- Blade of a radial fan that draws litter-laden air through a sweeper. The air is filtered before it gets here.
- Datum: fan axis.
- It stands between two aluminium discs, 250 mm across and 3 mm thick, whose inner faces are 49 mm apart. The front disc has a 124 mm eye.
- Eight blades, evenly spaced.
- 4,000 rpm; about 0.17 m³/s at 1.9 kPa; 1.3 N m on the whole wheel.
- The wheel is balanced once it is joined.
- 2,400 a year.

A curved blade would be more efficient, but each one would need forming, and eight must match or the wheel is hard to balance. A straight radial blade is a flat rectangle, and its own centrifugal force runs along it instead of bending it.

I cut it from 3 mm aluminium 5052, the thickness of the discs, so the TIG welds heat both sides alike. It is 61 x 49 mm and reaches from 63 to 124 mm radius. That is 1 mm outside the eye and 1 mm inside the rim, so neither end sticks out past the discs. A ledge of 1 mm is too narrow for a fillet on 3 mm sheet, whose legs are about 3 mm, so the welds run along the blade's faces and are not carried round its ends.

Each blade weighs about 24 g. At 4,000 rpm it pulls 0.024 × 0.0935 × 419² = 394 N, spread over two welded edges of 61 mm, so the welds are hardly loaded. The air adds less than 2 N per blade. At this number, laser cutting nests them closely in one sheet.

CAD program (OpenSCAD, mm):

```openscad
// Impeller vane.

$fn = 96;

IMPELLER_D = 250;
EYE_D = 124;
BLADE_W = 49;
BLADE_T = 3;

module vane() {
    translate([EYE_D / 2 + 1, -BLADE_T / 2, 0])
        cube([(IMPELLER_D - EYE_D) / 2 - 2, BLADE_T, BLADE_W]);
}

vane();
```
